Every wishbone pivot and shock eye on a light off-road vehicle hangs in a fork, and one fork is to serve all fourteen places. An M10 bolt clamps a steel spacer, 36 mm long and 16 mm across, between the fork's cheeks; the moving eye, up to 28 mm across, turns on that spacer. The bolt's axis lies 26.5 mm from the mounting face, which is the side of a 25 mm square steel tube or a steel plate. The rear shock loads its fork hardest: 4.5 kN across the bolt, at worst parallel to the mounting face. The forks are exposed to spray and grit and are painted before assembly. The yearly need is 42.

Forty-two identical forks suit a laser-cut blank of S355 with two bends, welded on by its foot. The steel is 3 mm thick and the fork 25 mm wide, the width of the tube.

With the load parallel to the foot, 4.5 kN x 26.5 mm = 119 N m bends the two cheeks in their own plane. Together they have 2 x 3 x 25² / 6 = 625 mm³, so the stress at the foot is about 190 MPa, against a yield of 355.

The gap is 36.4 mm for a spacer of 36. A painted fork still slips over it, and the bolt then draws the cheeks shut. The holes are 10.2 mm, close on the bolt. Between the eye and the floor of the fork 9.5 mm stay free. The cheeks' upper corners are rounded to 10 mm.

The part in CadQuery (millimetres):

```python
"""Pivot bracket. The fork of a wishbone sleeve or a damper's eye; its bolt runs along x."""

import cadquery as cq

SPACER_L, FORK_PLAY = 36, 0.4  # a coated fork is this much wider than what goes into it, until its bolt draws it shut
BRACKET_T, BRACKET_GAP, BRACKET_W, BRACKET_PIN, BRACKET_HOLE = 3, SPACER_L + FORK_PLAY, 25, 26.5, 10.2


def channel(width, length, height, t):
    """A U of sheet along y, with its underside on z = 0."""
    inside = (
        cq.Workplane("XY", origin=(0, 0, t))
        .box(width - 2 * t, length, height - t, centered=(True, True, False))
        .edges("|Y and <Z")
        .fillet(t)
    )
    return (
        cq.Workplane("XY")
        .box(width, length, height, centered=(True, True, False))
        .edges("|Y and <Z")
        .fillet(2 * t)
        .cut(inside)
    )


pin_hole = (
    cq.Workplane("YZ")
    .center(0, BRACKET_PIN)
    .circle(BRACKET_HOLE / 2)
    .extrude(BRACKET_GAP, both=True)
)

bracket = (
    channel(BRACKET_GAP + 2 * BRACKET_T, BRACKET_W, BRACKET_PIN + BRACKET_W / 2, BRACKET_T)
    .edges("|X and >Z")
    .fillet(10)
    .cut(pin_hole)
)

result = bracket
```
